Driven wheel for a palm-sized indoor robot, 20 a year.

Distances run outboard from the plane of the tyre's inner face, on the axle.

- Tyre: a loose rubber ring, 8 mm wide, 54.8 mm bore, to be stretched on a 56 mm seat and held against creeping off sideways.
- Shaft: nylon, 5.4 mm across with two flats 3.7 mm apart, tapering by 0.55° a side toward its tip. The flats run from -2.8 to 5.0 mm. The end has a pilot hole, 1.6 mm across and 8 mm deep, for a 2 mm tapping screw.
- The gearbox's collar ends at -3.2 mm and must not rub.
- Nor may the gearbox's two M3 mounting screws: they stand 22.3 mm from the axle and end at 0.7 mm, inside the rim.
- Radial load: 16 N when someone presses on the robot. Torque: 0.055 N m at stall.
- The robot turns in narrow passages, so nothing but a screw head may stand outboard of the tyre.

Twenty wheels a year don't pay for a mould, and the flatted, tapered bore is awkward to machine. I print the wheel in PA12, lying flat, so that the spokes run along the layers.

The rim is 56 mm across, 8 mm wide and 2 mm thick. Between two of the five spokes it spans 34 mm: 16 x 34/8 = 68 N mm, or about 13 MPa, which PA12 carries. A ridge 0.3 mm high and 2.4 mm wide beds into the tyre and stops it walking off.

The 8.6 mm boss reaches 2.5 mm inboard, which makes the flatted bore 7.5 mm deep and still leaves 0.7 mm to the collar. The bore follows the shaft's taper with 0.2 mm play. Stall torque presses on the flats with a mean of about 1.4 MPa.

The shaft ends against a 1.5 mm floor, and the screw clamps the wheel through a 2.3 mm hole. The spokes are slotted along their middle. They begin at 4 mm, 3.3 mm beyond the mounting screws' ends, and the rim passes 2.2 mm outside those screws.

The model, in CadQuery:

```python
"""Wheel."""

import cadquery as cq

TRACK = 109  # over both wheels
WHEEL_W = 8
RIM_D = 56
RIM_WALL = 2
BEAD = (2.4, 0.3)  # width and height of the ridge that beds into the tyre and keeps it on
RIM_LEAD = 0.4
SPOKES = 5
SPOKE_W = 5.6
SPOKE_T = 2.5
SPOKE_SLOT = (11.5, 24, 1.8)  # from radius, to radius, width
HUB_R = 11.5  # to the corners of the five-sided middle
HUB_HOLE_R = 7
BOSS_D = 8.6
BOSS_OUT = 2.5  # beyond the rim's inner face
HUB_PLAY = 0.2
WHEEL_SCREW_HOLE = 2.3
GEARBOX_X = 33.1  # the seam, from the robot's middle
SHAFT_D = 5.4
SHAFT_FLATS = 3.7
SHAFT_END = 18.4
SHAFT_DRAFT = 0.55
HUB_FLOOR = GEARBOX_X + SHAFT_END - (TRACK / 2 - WHEEL_W)  # where the shaft ends in the wheel


def flatted(low, high, play=0):
    """The TT shaft's end: round, with two flats, tapering by its draft."""
    base = cq.Workplane("XY", origin=(0, 0, low))
    pin = base.circle((SHAFT_D + play) / 2).extrude(high - low, taper=SHAFT_DRAFT)
    flats = base.rect(SHAFT_FLATS + play, 2 * SHAFT_D).extrude(high - low, taper=SHAFT_DRAFT)
    return flats.intersect(pin)


outer, inner, middle = RIM_D / 2, RIM_D / 2 - RIM_WALL, WHEEL_W / 2
bead, rise = BEAD
rim = (
    cq.Workplane("XZ")
    .polyline([
        (inner, 0),
        (outer - RIM_LEAD, 0),
        (outer, RIM_LEAD),
        (outer, middle - bead / 2),
        (outer + rise, middle - bead / 4),
        (outer + rise, middle + bead / 4),
        (outer, middle + bead / 2),
        (outer, WHEEL_W - RIM_LEAD),
        (outer - RIM_LEAD, WHEEL_W),
        (inner, WHEEL_W),
    ])
    .close()
    .revolve(360, (0, 0, 0), (0, 1, 0))
)

start, end, width = SPOKE_SLOT
spoke_l = inner + RIM_WALL / 2
spokes = (
    cq.Sketch()
    .regularPolygon(HUB_R, SPOKES, angle=-90)  # a corner on each spoke
    .parray(spoke_l / 2, 0, 360, SPOKES)
    .rect(spoke_l, SPOKE_W)
    .reset()
    .parray((start + end) / 2, 0, 360, SPOKES)
    .slot(end - start - width, width, mode="s")
    .reset()
    .parray(HUB_HOLE_R, 45, 360, 4)
    .circle(1, mode="s")
    .reset()
    .clean()
)
web = cq.Workplane("XY", origin=(0, 0, middle)).placeSketch(spokes).extrude(SPOKE_T)
boss = cq.Workplane("XY", origin=(0, 0, -BOSS_OUT)).circle(BOSS_D / 2).extrude(BOSS_OUT + middle)

wheel = rim.union(web).union(boss).cut(flatted(-BOSS_OUT, HUB_FLOOR, HUB_PLAY))
# the mouth of the shaft's hole
wheel = wheel.faces("<Z").edges().filter(lambda e: e.Length() < BOSS_D).chamfer(0.4)
wheel = wheel.cut(cq.Workplane("XY").circle(WHEEL_SCREW_HOLE / 2).extrude(2 * WHEEL_W, both=True))

result = wheel
```
